Design the foot on which a 425 g bench centrifuge stands, five to a machine and 150,000 a year, so that the underside of its ABS base stays 3 mm above the bench for air and drips to pass and the machine does not creep while its rotor turns at 7,000 rpm. Each foot goes by hand, without glue or tools, into a plain 6.0 mm hole through the 2 mm floor; measured from that hole's axis and the floor's underside, there is flat floor out to 5.5 mm radius below, where a vent begins, and above the floor a free space 8 mm in diameter and 6 mm high. A 30 N push on the lid plus the machine's weight puts up to 34 N on one foot, and the feet meet detergent, 70% ethanol and 5 to 40 °C.

The foot has to grip the bench and hold itself in a plain hole, so it is one piece of NBR, which is soft enough for both and bears brief wiping with ethanol.

- **Head:** 3 mm high, which sets the gap under the base. It stands on a flat ring of about 52 mm², so 34 N gives 34 / 52 = 0.65 MPa, which NBR bears.
- **Stem and barb:** the 6 mm stem is 2 mm long, as thick as the floor. Above it a 7.2 mm barb overlaps the hole's edge by 0.6 mm all round. Its tip narrows to 4.4 mm, so it finds the hole by itself.
- **Bore:** a blind hole of 2.8 mm, narrowing to 2.6 mm, runs 6 mm up from below, past the barb's widest part. The squeezed rubber can move into it on the way in. The closed end keeps liquid out of the base.

It is compression moulded and parted at the shoulder, which keeps flash off the standing face. The head widens from 10 to 11 mm towards that line and so releases; the barb strips out by stretching.

The model, in CadQuery:

```python
"""Foot, on the hole's axis; z = 0 is the bench, and the floor's underside lies at z = 3."""

import cadquery as cq

WALL = 2
FLOOR_Z = 3
FOOT_D = 11
FOOT_STEM = 6

neck, r = FLOOR_Z + WALL, FOOT_STEM / 2

result = (
    cq.Workplane("XZ")
    .polyline([
        (1.4, 0),
        (FOOT_D / 2 - 0.5, 0),
        (FOOT_D / 2, FLOOR_Z),
        (r, FLOOR_Z),
        (r, neck),
        (r + 0.6, neck),
        (r + 0.6, neck + 0.5),
        (r - 0.8, neck + 3),
        (0, neck + 3),
        (0, neck + 1),
        (1.3, neck + 1),
    ])
    .close()
    .revolve(360, (0, 0, 0), (0, 1, 0))
    .faces("<Z")
    .edges(cq.selectors.RadiusNthSelector(-1))
    .fillet(0.8)
)
```
